One of four coils that magnetise an alternator's rotor.

- It must give 5,300 ampere-turns at 49 A, all the time.
- Datum: the shaft's axis. The pole's body is 100 mm wide and 380 mm long, wrapped in 0.5 mm of paper.
- At each end of the pole, a 3 mm plate lies between core and coil.
- The pole's shoe holds the coil outward. It is 162 mm wide, and its paper-lined underside lies 117.5 mm from the axis.
- The next poles stand at 90°, with the same coils. Aluminium wedges sit between neighbours, 76 mm to each side of the core's middle, and keep the long sides from bulging.
- 1,500 rpm; class H heat; air flows past the ends.
- 1,600 a year.

5,300 ampere-turns at 49 A take 108 turns. The question is how much copper fits between two poles.

**Section.** The coil is 26.5 mm thick and 37.5 mm high, from 80 to 117.5 mm off the axis. Its outer side lies 77 mm from the pole's middle, so the inner corners of two neighbours pass each other with 4 mm. It also stays 4 mm inside the shoe's tip. Each turn gets 9.2 mm² of room. I wind flat copper wire in layers on the pole, as round wire would leave gaps. Over the whole section, insulation included, the load is 5.3 A/mm².

**Window.** It is 101 x 393 mm, with corners of 6.5 mm. That leaves 6 mm between the core's end and the paper for the 3 mm plate, and the wire a bend it can follow. But the plate fills only half of that. With nothing behind the paper over the other 3 mm, taut wire would pull it in onto the plate's edges. So before the pole is wrapped and wound, I glue a strip of class H glass laminate to each plate: 3 mm thick, 98 mm wide and 40 mm high, from 78 to 118 mm off the axis, with its upright outer edges rounded to the 6 mm radius inside the paper.

**Speed.** About 8 kg at 99 mm and 157 rad/s press outward with 20 kN. On the shoe's underside that is 1 MPa. Varnish bakes the turns into one block.

The part in OpenSCAD (millimetres):

```openscad
// Field coil.

$fn = 96;

CORE = [-650, -270];
POLE_WRAP = 0.5;
POLE_W = 100;
SHOE_UNDER = 118;
COIL_FOOT = 80;
COIL_BUILD = 27;
eps = 0.01;

module rect(w, h, r) {
    offset(r = r)
        square([w - 2 * r, h - 2 * r], center = true);
}

// The outline at that distance from a pole's sides, and 6 mm more from its ends.
// The end plate and the laminate strip glued to it fill those 6 mm, 3 mm each.
module round_pole(build) {
    rect(POLE_W + 2 * build, CORE[1] - CORE[0] + 2 * (build + 6), build + 6);
}

module field_coil() {
    difference() {
        translate([0, 0, COIL_FOOT])
            linear_extrude(SHOE_UNDER - POLE_WRAP - COIL_FOOT)
                round_pole(COIL_BUILD);
        translate([0, 0, COIL_FOOT - eps])
            linear_extrude(SHOE_UNDER - COIL_FOOT + eps)
                round_pole(POLE_WRAP);
    }
}

field_coil();
```
